- Hangs a 1.4 kg servo driver on a cabinet panel.
- Datum: the lower left front corner of the driver's plastic case; x right, z up. The driver's metal back stands out 7.5 mm to the left of it.
- Driver: its metal back lies 7.5 mm ahead of the panel and has M4 threads at x = 29.5 and 55.5, z = 10 and 168. The screw heads are 3.1 mm high.
- Its plastic case runs from z = 0 to 178 and reaches back to the panel, but is open from x = 20.6 to 64.4.
- Panel: M5 screws at x = 28.5 and 56.5, z = -10 and 188.
- One person should be able to hang the driver.
- Nothing may stand beyond z = -26 or 204.
- 20,000 a year, indoors.

The screws into the driver and those into the panel lie in two planes, so the plate is a strip with a step at each end. The step is 6 mm: the middle lies on the driver's back, the tabs lie on the panel, and the M4 heads clear the panel by 2.9 mm.

The load is only 14 N, so 1.5 mm of 5052-H32 is ample, and this alloy takes the 1.5 mm inside bends. A progressive die punches and bends it.

The tabs are 43 mm wide, to pass the case's opening, and reach 14 mm beyond the case. Their slots are 6 mm wide and open outward. The driver is lowered onto the bottom pair of screws, already in the panel, and the top pair is then put in. Each slot keeps 4.5 mm of metal to the tab's side, less at the clipped corners.

The part in build123d (millimetres):

```python
"""Mounting plate. Stepped back at both ends, so that its screw heads clear the wall.

The origin is the lower left front corner of the driver's case; y runs rearward, and the panel lies at y = 138.
"""

import math
from build123d import *

CLEAR = {2.5: 2.9, 3: 3.4, 4: 4.5}
CASE_H = 178
CASE_D = 138
BACK_Y = (126, 130.5)
TAB_X, TAB_OUT, TAB_T, TAB_BEND, TAB_SLOT, TAB_SLOT_PITCH, TAB_SLOT_DEPTH, TAB_CORNER = (21, 64), 14, 1.5, 1.5, 6, 28, 7.8, 3
TAB_SCREWS = [(x, z) for x in (29.5, 55.5) for z in (10, 168)]
CUT = Mode.SUBTRACT


def row(middle, pitch, count):
    return [middle + (k - (count - 1) / 2) * pitch for k in range(count)]


def outline(corners, plane=Plane.XY):
    """A face through corners (x, y) or (x, y, radius)."""
    area = sum(a[0] * b[1] - a[1] * b[0] for a, b in zip(corners, corners[1:] + corners[:1]))
    with BuildSketch(plane) as face:
        Polygon(*[c[:2] for c in (corners if area > 0 else corners[::-1])], align=None)
        for radius in sorted({c[2] for c in corners if len(c) > 2}):
            spots = [c[:2] for c in corners if c[2:] == (radius,)]
            fillet([v for v in face.vertices() if any(math.dist((v.X, v.Y), p) < 1e-4 for p in spots)], radius)
    return face.sketch


def front(y):
    """A sketch plane (x, z) at depth y that looks toward the viewer."""
    return Plane.XZ.offset(-y)


TAB_SLOTS = row(sum(TAB_X) / 2, TAB_SLOT_PITCH, 2)
TAB_STEP = 0.1  # the step of each tab lies this far off the case

y0, y1, step, outer = BACK_Y[1], CASE_D - TAB_T, CASE_H + TAB_STEP, TAB_BEND + TAB_T
inner_side = [(y0 + TAB_T, step, TAB_BEND), (CASE_D, step, outer), (CASE_D, CASE_H + TAB_OUT)]
outer_side = [(y1, CASE_H + TAB_OUT), (y1, step + TAB_T, TAB_BEND), (y0, step + TAB_T, outer)]
upper = inner_side + outer_side
with BuildPart() as plate:
    extrude(outline(upper + [(y, CASE_H - z, *r) for y, z, *r in reversed(upper)], Plane.YZ.offset(TAB_X[0])), TAB_X[1] - TAB_X[0])
    with BuildSketch(front(CASE_D)):
        for z in (-TAB_OUT, CASE_H + TAB_OUT):
            with Locations(*[(x, z) for x in TAB_SLOTS]):
                SlotOverall(2 * TAB_SLOT_DEPTH, TAB_SLOT, rotation=90)  # for M5 screws
            with Locations(*[(x, z) for x in TAB_X]):
                RegularPolygon(TAB_CORNER, 4)
        with Locations(*TAB_SCREWS):
            Circle(CLEAR[4] / 2)
    extrude(amount=CASE_D - y0, mode=CUT)

result = plate.part
```
